- Holds five lithium cells, 14.5 mm in diameter, 50 mm long and 17 g each, and one circuit board, on the inside of a removable steel cover in a robot's base.
- Users change cells by hand, without tools.
- Datum: centre of the cover's inner face, which stands upright in use.
- M3 threads in the 3 mm cover: (±18, −61.5) and (±28, 46).
- The board is 64 × 30 × 1.6 mm, centred at (0, 50), with holes over the second pair of threads. It needs 2 mm free beneath it.
- Everything passes a 74 × 134 mm opening with 9 mm corners, and may stand 25 mm off the cover.
- The base doesn't move. Dry, 5 to 40 °C.
- Yearly need: 400.

Cells that come out by hand call for spring clips. I print the holder in PA12 powder, which is tough enough for them; a mould would have to strip five undercut clips.

The cells lie side by side at 18 mm pitch, from y = −49 to 23, which leaves the board its end of the plate. Each clip is 20 mm long with a 1.2 mm wall and a 14.7 mm bore. Its mouth is 13 mm wide, so each arm springs 0.75 mm to pass the cell, and flared lips guide it in. Ribs stop the cells endways with 0.3 mm at each end.

The floor is 3 mm thick and 64 × 121.5 mm, which passes the opening. Two 8 mm pillars lift the board 5.4 mm off the cover, which is 2.4 mm above the floor, and its screws go through them into the steel. The cells' tops stand 17.8 mm off the cover, within the 25.

The model, in build123d:

```python
"""Battery holder."""

import math
from build123d import *

CLEAR = {2.5: 2.9, 3: 3.4, 4: 4.5, 5: 5.5, 6: 6.6, 8: 9}


def polar(r, angle, about=(0, 0)):
    return (about[0] + r * math.cos(math.radians(angle)), about[1] + r * math.sin(math.radians(angle)))


def oblong(x0, x1, y0, y1, r):
    """An outline is a list of circles (x, y, r), counter-clockwise, joined by tangents; r is negative in a hollow."""
    return [(x0 + r, y0 + r, r), (x1 - r, y0 + r, r), (x1 - r, y1 - r, r), (x0 + r, y1 - r, r)]


CELL_D, CELL_LENGTH, CELL_HEIGHT, CLIP_WALL, CLIP_BARB = 14.5, 50, 10.5, 1.2, 0.75
CELL_ROWS = [-49 + 18 * k for k in range(5)]
BOARD_AT = (0, 50)
BOARD_HOLES = [(-28, -4), (28, -4)]
BOARD_LIFT = 5.4
BOARD_SCREWS = [(x + BOARD_AT[0], y + BOARD_AT[1]) for x, y in BOARD_HOLES]
HOLDER_FLOOR, HOLDER_SCREWS = 3, [(-18, -61.5), (18, -61.5)]


def normals(circles):
    """The outward direction of each tangent of an outline, in radians."""
    return [math.atan2(b[1] - a[1], b[0] - a[0]) - math.acos((a[2] - b[2]) / math.dist(a[:2], b[:2])) for a, b in zip(circles, circles[1:] + circles[:1])]


def arcs(circles):
    """Start, middle and end of each arc of an outline."""
    out, found = normals(circles), []
    for k, (x, y, r) in enumerate(circles):
        sweep = (out[k] - out[k - 1]) % math.tau - (math.tau if r < 0 else 0)
        found.append([polar(r, math.degrees(out[k - 1] + part * sweep), (x, y)) for part in (0, 0.5, 1)])
    return found


def outline(circles):
    with BuildSketch() as sketch:
        if len(circles) == 1:
            with Locations(circles[0][:2]):
                Circle(circles[0][2])
        else:
            bends = arcs(circles)
            with BuildLine():
                for before, bend in zip(bends[-1:] + bends, bends):
                    Line(before[2], bend[0])
                    ThreePointArc(*bend)
            make_face()
    return sketch.sketch


def rod(d, z0, z1, at=(0, 0)):
    return Solid.make_cylinder(d / 2, z1 - z0, Plane((*at[:2], z0)))


def cut(*shapes):
    add(list(shapes), mode=Mode.SUBTRACT)


bore = CELL_D + 0.2
with BuildPart() as part:
    extrude(outline(oblong(-32, 32, -65.5, 56, 7)), HOLDER_FLOOR)
    with BuildSketch(Plane.YZ):
        with Locations(*[(y, CELL_HEIGHT) for y in CELL_ROWS]):
            Circle(bore / 2 + CLIP_WALL)
            Circle(bore / 2, mode=Mode.SUBTRACT)
            mouth = [(CELL_D / 2 - CLIP_BARB, 0), (CELL_D / 2 - CLIP_BARB, 4.2), (8.9, 6.6), (8.9, 10)]
            Polygon(*mouth, *[(-y, z) for y, z in mouth[::-1]], align=None, mode=Mode.SUBTRACT)
    extrude(amount=10, both=True)
    with Locations(*[(x, sum(CELL_ROWS) / 5, HOLDER_FLOOR) for x in (-CELL_LENGTH / 2 - 1.3, CELL_LENGTH / 2 + 1.3)]):
        Box(2, 84, 4, align=(Align.CENTER, Align.CENTER, Align.MIN))
    add([rod(8, 0, BOARD_LIFT, p) for p in BOARD_SCREWS])
    cut(*[rod(CLEAR[3], 0, BOARD_LIFT, p) for p in BOARD_SCREWS + HOLDER_SCREWS])

result = part.part
```
